Four AA cells in two rows, 14.7 mm apart, power a cat flap, and this tray holds them over the circuit board and slides with it into the housing. From the board's top face and the middle of the bay, the board's screws are at (±19, 0), the cells' axes 14.25 mm up, and two switches at (±62.3, 3) carry 7 mm buttons with 8.6 mm flanges whose tops are 17.4 mm up. Contact plates 11 mm wide and 0.4 mm thick, with dimples 0.9 mm high toward the cells, stand at x ±55.6, with legs down to the board; springs press each row with 8 N, and the shortest cell pip is 1.0 mm. Beyond x ±69 the housing's rails leave 148 mm of width and heights from 5.55 to 13.9 mm, and a cover's 12 mm wide clips come down at both ends, 1.5 mm in front of the middle. A 3 mm lamp on the board, at x 60 and 8.4 mm up, looks forward through the tray's front wall, with its tip 14.2 mm in front of the middle; the tray is lowered over it. Yearly need: 100,000.

The cell springs are the real load. They push the ends apart with 16 N, well above the tray's floor, and so bend it for years. If the ends sank, they would hold the buttons down. I therefore stiffen the 1.5 mm floor with skirts 3.2 mm deep under both long edges, and run the cell troughs right into the contact guides. I estimate 0.3 mm of sinking after creep, where the buttons have 0.5 mm free; that needs a test.

ABS, moulded upright, is stiff enough and cheap. Each end rises into a hollow deck with a 7.5 mm hole that traps the button's flange. The contacts drop into slots 11.2 mm wide. With its 0.9 mm dimple a plate lies about 0.6 mm behind the guide's face, so even a 1.0 mm pip touches it.

Ears at the ends ride in the rails and stand on both sides of the cover's clips, with 45 degree lead-ins. Two bosses take the board's screws.

The model, in FreeCAD:

```python
"""Battery carrier."""

import math

import FreeCAD as App
import Part
from FreeCAD import Vector

WALL = 2
RIB = 1.4
PLAY = 0.3
DRAFT = 0.6
BOTH = (-1, 1)
BAY = 72
BAY_LIP = 198.5
LAMP = (60, 193)
BOSS_D = 6.2
PILOT = 2.4
BAY_Y, TRAY_Z, TRAY_T, TRAY_HALF, DECK_Z, DECK_X = -17.5, 190.2, 1.5, 14, 204, 68.5
CELL_D = 14.3
ROW = 7.35
BAY_END = 55.6
CELL_Z = TRAY_Z + TRAY_T + CELL_D / 2
TROUGH_END, SKIRT = BAY_END - 1.5, 3.2
CONTACT = (11, 12)
CONTACT_T = 0.4
LEG_W = 1.6
GUIDE_H = 6
GUIDE_T, GUIDE_SLOT = 1.9, 1  # the shortest pip of an AA cell (IEC LR6) reaches past the guide to the dimple
BOARD_Z = 183
BOARD_T = 1.6
BOARD_SCREW = 19
BOARD_TOP = BOARD_Z + BOARD_T
BUTTON_X = 62.3
BUTTON_Y = 3
BUTTON_D = 7
CLIP_W = 12
CLIP_Y = -19


def bar(x0, x1, y0, y1, z0, z1, draft=DRAFT):
    """The rectangle at z0 drawn out to z1, its walls leaning in by the draft."""
    x, y, height = abs(x1 - x0) / 2, abs(y1 - y0) / 2, abs(z1 - z0)
    lean = height * math.tan(math.radians(draft))
    # A wedge narrows along its own y
    wedge = Part.makeWedge(-x, 0, -y, lean - y, lean - x, x, height, y, y - lean, x - lean)
    wedge.Placement = App.Placement(
        Vector((x0 + x1) / 2, (y0 + y1) / 2, z0),
        App.Rotation(Vector(0, 1, 0), Vector(0, 0, z1 - z0)),
    )
    return wedge


def disc(x, y, d, z0, z1, draft=DRAFT):
    """The circle at z0 drawn out to z1, its wall leaning in by the draft."""
    height = abs(z1 - z0)
    lean = height * math.tan(math.radians(draft))
    return Part.makeCone(d / 2, d / 2 - lean, height, Vector(x, y, z0), Vector(0, 0, z1 - z0))


CONTACTS = [(s * (BAY_END - CONTACT_T / 2), r * ROW) for s in BOTH for r in BOTH]
BUTTONS = [(s * BUTTON_X, BUTTON_Y) for s in BOTH]
BOARD_SCREWS = [(s * BOARD_SCREW, 0) for s in BOTH]


def lamp_window():
    return bar(LAMP[0] - 2.4, LAMP[0] + 2.4, -TRAY_HALF - 1, WALL - TRAY_HALF + 0.5, TRAY_Z, LAMP[1] + 2.2, 3)


def make_carrier():
    """Holds four AA cells in two rows, between the decks of the buttons.

    x and y are from the middle of the bay, with the front toward -y. z is from the housing's lower edge,
    so the board's top face is at z = 184.6.
    """
    floor, clip = TRAY_Z + TRAY_T, CLIP_Y - BAY_Y
    p = bar(-BAY_END - 0.5, BAY_END + 0.5, -TRAY_HALF, TRAY_HALF, TRAY_Z, floor + 2.3)
    for r in BOTH:
        trough = Part.makeCylinder(
            CELL_D / 2 + 0.2,
            2 * TROUGH_END,
            Vector(-TROUGH_END, r * ROW, floor + CELL_D / 2 + 0.2),
            Vector(1, 0, 0),
        )
        p = p.cut(trough)
    # Skirts under the edges, and troughs that run into the guides, keep the tray straight against the cell springs
    for r in BOTH:
        p = p.fuse(
            bar(-BAY_END - RIB, BAY_END + RIB, r * (TRAY_HALF - RIB), r * TRAY_HALF, TRAY_Z, TRAY_Z - SKIRT)
        )
    for s in BOTH:
        p = p.cut(bar(s * TROUGH_END, s * (BAY_END + 1), -TRAY_HALF, TRAY_HALF, floor + 2.3, floor, 0))
        p = p.fuse(bar(s * BAY_END, s * DECK_X, -TRAY_HALF, TRAY_HALF, TRAY_Z, DECK_Z, 0.5))
        # Ears that ride in the housing's rails and keep the cover's clip between them
        for r in BOTH:
            y = clip + r * (CLIP_W / 2 + PLAY)
            p = p.fuse(bar(s * (DECK_X - 1), s * (BAY + 1.8), y, y + r * WALL, TRAY_Z, BAY_LIP - 0.1))
        lead_in = bar(
            s * (DECK_X + 0.1), s * (BAY + 4),
            clip - CLIP_W / 2 - 1.7, clip + CLIP_W / 2 + 1.7,
            BAY_LIP, BAY_LIP - 1.4, 45,
        )
        p = p.cut(lead_in)
        # Guides for the contacts
        front, slot, back = s * (BAY_END - GUIDE_T), s * (BAY_END - GUIDE_SLOT), s * (BAY_END + 0.5)
        lip, side, edge = 4.3, CONTACT[0] / 2 + 0.1, TRAY_HALF - 0.1
        for x, half in ((slot, lip), (back, side)):
            p = p.fuse(bar(front, x, half - ROW, ROW - half, floor, floor + GUIDE_H))
            for r in BOTH:
                p = p.fuse(bar(front, x, r * (ROW + half), r * edge, floor, floor + GUIDE_H))
        p = p.cut(
            bar(
                s * (BAY_END + RIB), s * (DECK_X - RIB),
                RIB - TRAY_HALF, TRAY_HALF - RIB,
                TRAY_Z, DECK_Z - TRAY_T, 0.5,
            )
        )
    for x, y in BOARD_SCREWS:
        p = p.fuse(disc(x, y, BOSS_D, TRAY_Z, BOARD_TOP))
    for s in BOTH:
        x = s * (BAY_END - 7)
        p = p.fuse(bar(x - RIB / 2, x + RIB / 2, 6 - TRAY_HALF, TRAY_HALF - 6, TRAY_Z, BOARD_TOP))
    for x, y in BOARD_SCREWS:
        p = p.cut(disc(x, y, PILOT, BOARD_TOP, CELL_Z, 0.5))
    for x, y in BUTTONS:
        p = p.cut(Part.makeCylinder((BUTTON_D + 0.5) / 2, TRAY_T, Vector(x, y, DECK_Z - TRAY_T)))
    for x, y in CONTACTS:
        x -= 0.3 * (1 if x > 0 else -1)
        p = p.cut(bar(x - 0.5, x + 0.5, y - LEG_W / 2 - 0.3, y + LEG_W / 2 + 0.3, TRAY_Z, floor, 0))
    return p.cut(lamp_window()).removeSplitter()


result = make_carrier()
Part.show(result)
```
